Between shoulder and elbow, a toy robot's left upper arm is split lengthways, and this is the half that faces outward. Take zero at the shoulder's lift axis, which runs fore and aft in the seam. There the arm turns on a 4.3 mm post in front and a 7 mm tube behind, between a fixed face 6.84 mm forward and an O-ring pressed on its rear face 6.8 mm back. Just below, it swings in a slot 14.6 mm wide fore and aft, whose upper end stands about 6 mm from the lift axis; the shell round the slot reaches up to 14 mm from that axis along the arm. The elbow axis lies 34 mm down, square to the seam. The forearm's 4.3 mm post passes through there, and its shoulder stands 6.3 mm from the seam. Round the post the forearm has a cheek 13.6 mm across, which lies between 6.6 and 11 mm from the seam. The forearm bends forward from 0 to 90°, and this half must stop it at both ends against 0.45 N m; when straight, its rear edge comes up level with the axis, about 9 mm behind it. The inner half has a 4.6 mm socket and a 2.3 mm screw hole 21.5 mm down, for a 2 x 8 mm thread-forming screw whose head seats 2.3 mm from the seam. Yearly need: 200,000.

Two pivots at right angles and a pair of stops fit in one ABS injection moulding with a 1.5 mm wall, parted at the seam.

The top is half a barrel, 18.6 mm across and 13.6 mm wide. The lift axis lies in the seam, so each half holds half of the bores, 4.8 mm in front and 7.4 mm behind, and the arm, once screwed together, takes its pivots from front and rear. The neck below stands 6 mm from the seam, so that it meets the slot's upper end when the arm is straight out.

The arm then swells to about 10 mm from the seam and narrows to a 6.3 mm tongue with a 4.8 mm eye for the elbow. A ledge behind the tongue meets the straight forearm's rear edge: 0.45 N m at 9 mm is 50 N. An arm left solid above this ledge is 3.5 mm thick there over a height of about 6 mm, and sinks on its rear face. So the hollow reaches back to 8.1 mm behind the elbow axis and down to 1.5 mm above the ledge. That leaves a 1.5 mm wall, whose 9 mm² carry the 50 N at about 6 MPa. The front of the swelling stops the bent forearm.

One screw boss 21.5 mm down, tied to the wall by a web, holds the halves together. Its tip locates in the inner half's socket.

The part in build123d (millimetres):

```python
"""Left upper arm outer."""

import math
from functools import cache
from build123d import *

OUTER = 1
WALL = 1.5
DRAFT = 1
FAR = 45  # a length that runs out of any shell
PILOT_D = 1.6
BOSS_D = 4.3
SPIGOT = 0.8
CORE_DRAFT = 0.6
BOSS_EYE = 4.8
WELL_EYE = 7.4
ARM_HEAD_R = 9.3
ARM_HALF = 6.8
ARM_NECK = 6
UPPER_ARM = 34
BICEPS_ROWS = [(-29.7, 9.8, 9.2), (-23, 10.3, 10), (-16.5, 10.4, 10.3), (-15.5, 9.7, 9.6)]  # z, half depth, half width
ELBOW_R, ELBOW_TONGUE, ELBOW_BARREL, BICEPS_SCREW = 6.8, 6.3, 9.6, (0, -21.5, 7.5, -90, 4.6)


def spot(axis, u, v, level):
    """The point u, v in the plane that is square to the axis at that level."""
    return Vector({"x": (level, u, v), "y": (u, level, v), "z": (u, v, level)}[axis])


def slope(angle):
    return math.tan(math.radians(angle))


def polar(centre, radius, angle):
    return centre[0] + radius * math.cos(math.radians(angle)), centre[1] + radius * math.sin(math.radians(angle))


def oblong(u0, u1, v0, v1, radius=0):
    return [(u0, v0, radius), (u1, v0, radius), (u1, v1, radius), (u0, v1, radius)]


def outline(axis, corners, level, grow=0.0):
    """A closed wire through corners (u, v, radius), grown outward by so much."""
    points = [complex(*c[:2]) for c in corners]
    hand = math.copysign(1, sum((a.conjugate() * b).imag for a, b in zip(points, points[1:] + points[:1])))
    at = lambda p: spot(axis, p.real, p.imag, level)
    bends = []
    for k, p in enumerate(points):
        come, go = ((b - a) / abs(b - a) for a, b in ((points[k - 1], p), (p, points[(k + 1) % len(points)])))
        turn = math.atan2((go / come).imag, (go / come).real)
        out = -1j * hand * (come + go) / abs(come + go)
        p += out * grow / math.cos(turn / 2)
        convex = math.copysign(1, turn * hand)
        radius = max(corners[k][2] + grow * convex, 0.2) if corners[k][2:] and corners[k][2] else 0
        run = radius * abs(math.tan(turn / 2))
        bends.append((p - come * run, p - out * convex * radius * (1 / math.cos(turn / 2) - 1), p + go * run))
    edges = []
    for (start, middle, end), following in zip(bends, bends[1:] + bends[:1]):
        if abs(end - start) > 1e-6:
            edges.append(Edge.make_three_point_arc(at(start), at(middle), at(end)))
        if abs(following[0] - end) > 1e-6:
            edges.append(Edge.make_line(at(end), at(following[0])))
    return Wire(edges)


def tiers(axis, corners, *levels, smooth=False):
    """A loft through one outline at several (level, grow)."""
    return Solid.make_loft([outline(axis, corners, *level) for level in levels], ruled=not smooth)


def prism(axis, corners, start, end, draft=DRAFT, grow=0.0):
    """An extrusion that has the outline's size at start and narrows by the draft; a negative draft widens it."""
    if not draft:
        return Solid.extrude(Face(outline(axis, corners, start, grow)), spot(axis, 0, 0, end - start))
    return tiers(axis, corners, (start, grow), (end, grow - abs(end - start) * slope(draft)))


def post(axis, at, d, start, end, draft=0.0):
    """A round post or hole, d across at start, that narrows by the draft; a negative draft widens it."""
    plane, length = Plane(spot(axis, *at[:2], start), z_dir=spot(axis, 0, 0, end - start)), abs(end - start)
    return Solid.make_cone(d / 2, d / 2 - length * slope(draft), length, plane) if draft else Solid.make_cylinder(d / 2, length, plane)


def turned(axis, at, profile):
    """A profile of (radius, level, corner radius) revolved about the axis through at."""
    across = {"x": "z", "y": "z", "z": "y"}[axis]
    corners = [((level, r) if axis == "x" else (r, level)) + tuple(rest) for r, level, *rest in profile]
    return Solid.revolve(Face(outline(across, corners, 0)), 360, Axis((0, 0, 0), spot(axis, 0, 0, 1))).moved(Location(spot(axis, *at, 0)))


def section(axes, side, along, low, high, height, full_low, full_high, base=0.0, lean=0.0, widest=None, rise=0.0):
    """Half a section of a shell: from low to high on the parting, and so high toward the side. axes: along, across, pull."""
    widest = (low + high) / 2 if widest is None else widest
    a, b = ((2 ** (-1 / n) - 0.5) / 0.375 for n in (full_low, full_high))
    draft = height * slope(1.5 * DRAFT)
    poles = [(low, base), (low + a * draft, a * height), (widest + a * (low - widest + draft), height), (widest, height), (widest + b * (high - widest - draft), height), (high - b * draft, b * height), (high, base)]
    points = [Vector(*(dict(zip(axes, (along + lean * w + rise * (u - low), u, side * w)))[k] for k in "xyz")) for u, w in poles]
    return Wire([Edge.make_bspline(points, [0] * 4 + [0.5] * 3 + [1] * 4, 3), Edge.make_line(points[-1], points[0])])


def webs(axis, screws, d, start, end):
    """Ribs that tie posts of that size to a near wall, for each screw that names a direction and a length."""
    rib = lambda at, toward, length: [polar(polar(at, out, toward), 0.38 * d * way, toward + 90) for out, way in ((0, -1), (length, -1), (length, 1), (0, 1))]
    return [prism(axis, rib(at[:2], *at[3:]), start, end, -CORE_DRAFT) for at in screws if at[3:]]


def bosses(axis, way, screws, level=0):
    """Posts for screws that point that way."""
    return [*(post(axis, at, BOSS_D, level - way * SPIGOT, way * FAR, -CORE_DRAFT) for at in screws), *webs(axis, screws, BOSS_D, level + way * 0.4, way * FAR)]


def boss_tips(axis, way, screws, level=0):
    """The ends of the posts, which stand past the parting and locate the other shell."""
    tip = [(0, -SPIGOT), (BOSS_D / 2 - 0.3, -SPIGOT), (BOSS_D / 2, 0.3 - SPIGOT), (BOSS_D / 2, 0.2), (0, 0.2)]
    return [turned(axis, at[:2], [(r, level + way * h) for r, h in tip]) for at in screws]


def pilots(axis, way, screws, level=0):
    return [post(axis, at, PILOT_D + 0.06, level - way, level + way * at[2], CORE_DRAFT) for at in screws]


ELBOW = (0, -UPPER_ARM)


def upper_arm_body(side, wall=0.0):
    """Half the upper arm: barrel, neck, biceps and elbow tongue, or with a wall the room in it."""
    base, r, e, z = -side * 0.5 * bool(wall), ARM_HEAD_R - wall, ELBOW_BARREL, -UPPER_ARM
    barrel = turned("y", (0, 0), [(0, wall - ARM_HALF - 0.08), (r, wall - ARM_HALF + 0.12, 1.5 - wall / 2), (r, ARM_HALF - wall - 0.12, 1.5 - wall / 2), (0, ARM_HALF - wall + 0.08)])
    tongue = [(-e, z + 10), (-e, z - 4, 6), (-5.6, z - 7.6, 4), (7.6, z - 7.6, 7.4), (7.6, z - 0.05), (e, z - 0.05), (e, z + 10)] if not wall else [(wall - e + 0.2, z + 10, 5.9), (wall - e + 0.2, z + wall - 7.6, 5.9), (7.6 - wall, z + wall - 7.6, 5.9), (7.6 - wall, z + wall - 0.05), (e - wall, z + wall - 0.05, 0.7), (e - wall, z + 10)]  # the room reaches back above the ledge, so that no lump sinks there
    lifts = (wall, 0, -wall / 2, -wall)
    rings = [section("zyx", side, level + lift, wall - depth, depth - wall, width - wall, 4, 4, base=-0.5 * bool(wall), lean=slope(0.7) * (1, 0, 0, -1)[k]) for k, ((level, depth, width), lift) in enumerate(zip(BICEPS_ROWS, lifts))]
    with BuildPart() as body:
        add(Solid.make_loft(rings, ruled=True))
        add(post("x", ELBOW, 2 * (ELBOW_R + 0.4 + wall), side * (ELBOW_TONGUE - 0.4 - wall), side * 15, -DRAFT), mode=Mode.SUBTRACT)
        add([barrel & prism("x", oblong(-15, 15, -15, 15), base, side * 15, 0), prism("x", oblong(0.5 - ARM_HALF, ARM_HALF - 0.5, -19, -3), base, side * (ARM_NECK - wall), DRAFT, -wall)])
        add(prism("x", tongue, base, side * (ELBOW_TONGUE - wall), CORE_DRAFT))
    return body.part


def upper_arm_half(side, supports):
    with BuildPart() as room:
        add(upper_arm_body(side, WALL))
        add(supports, mode=Mode.SUBTRACT)
    with BuildPart() as arm:
        add(upper_arm_body(side))
        add(room.part, mode=Mode.SUBTRACT)
        add([post("y", (0, 0), BOSS_EYE, 0, -10), post("y", (0, 0), WELL_EYE, 0, 10), post("x", ELBOW, BOSS_EYE if side == OUTER else WELL_EYE, side, side * 10)], mode=Mode.SUBTRACT)
    return arm.part


@cache
def make_left_upper_arm_outer():
    with BuildPart() as arm:
        add(upper_arm_half(OUTER, bosses("x", OUTER, [BICEPS_SCREW])))
        add(boss_tips("x", OUTER, [BICEPS_SCREW]))
        add(pilots("x", OUTER, [BICEPS_SCREW]), mode=Mode.SUBTRACT)
    return arm.part


result = make_left_upper_arm_outer()
```
